- This part is the bearing for a small slotted shaft with which an electrician releases a switchgear door's hook.
- Datum: front face of the operator's cover, on the shaft's axis; depth counts backward.
- Cover: steel sheet 2 mm thick with a 9 mm hole. The bearing must stay fixed in it.
- Shaft: 4.9 mm across, with a head 6.7 mm across and 3 mm long at the front. A screwdriver must reach the head, but pliers should not grip it.
- Hook: 2 mm plate fixed on the shaft, its front face at depth 12. Its tip hangs 45 mm from the axis and should wander by no more than 1 mm.
- Load: a 2 N spring and a screwdriver, turning through 27 degrees at most.
- Dry indoor air; 4,000 a year.

A 2 mm sheet alone is too short a bearing for a hook that hangs 45 mm down. The bush therefore runs back to depth 11.8, leaving 0.2 before the hook. Its 5 mm bore guides the shaft over 9.8 mm, so with 0.1 play the tip wanders about 0.1 x 45/9.8 = 0.5 mm.

The outside is 9.05 mm, a press fit in the 9 mm hole. A flange 12.5 across and 1 thick stops it on the cover's face. In front, a recess 7 across and 3 deep takes the shaft's head flush, so a screwdriver reaches the slot but pliers find no hold.

Every surface is round about one axis, so it is turned from bar. Free-cutting steel suits that, and the loads are small. The flange's front edge and the rear end have 0.5 chamfers; the rear one leads the bush into its hole.

The model, in FreeCAD:

```python
"""Defeater bush."""

import FreeCAD as App
import Part
from FreeCAD import Vector

CHAMFER = 0.5
PIN_PLAY = 0.1
HOOK_Y = 12
BUSH_FLANGE, BUSH_D, BUSH_RECESS, BUSH_TIGHT = (12.5, 1), 9, (7, 3), 0.05  # flange and recess: diameter, depth
DEFEATER_D = 5

outer, bore, flange, recess = (BUSH_D + BUSH_TIGHT) / 2, DEFEATER_D / 2, BUSH_FLANGE[0] / 2, BUSH_RECESS[0] / 2
face, seat, end = -BUSH_FLANGE[1], BUSH_RECESS[1] - BUSH_FLANGE[1], HOOK_Y - 2 * PIN_PLAY

corners = [(recess, face), (flange - CHAMFER, face), (flange, face + CHAMFER), (flange, 0), (outer, 0), (outer, end - CHAMFER),
           (outer - CHAMFER, end), (bore, end), (bore, seat), (recess, seat)]
outline = Part.makePolygon([Vector(x, y, 0) for x, y in corners + corners[:1]])
bush = Part.Face(outline).revolve(Vector(0, 0, 0), Vector(0, 1, 0), 360)

result = bush
Part.show(result)
```
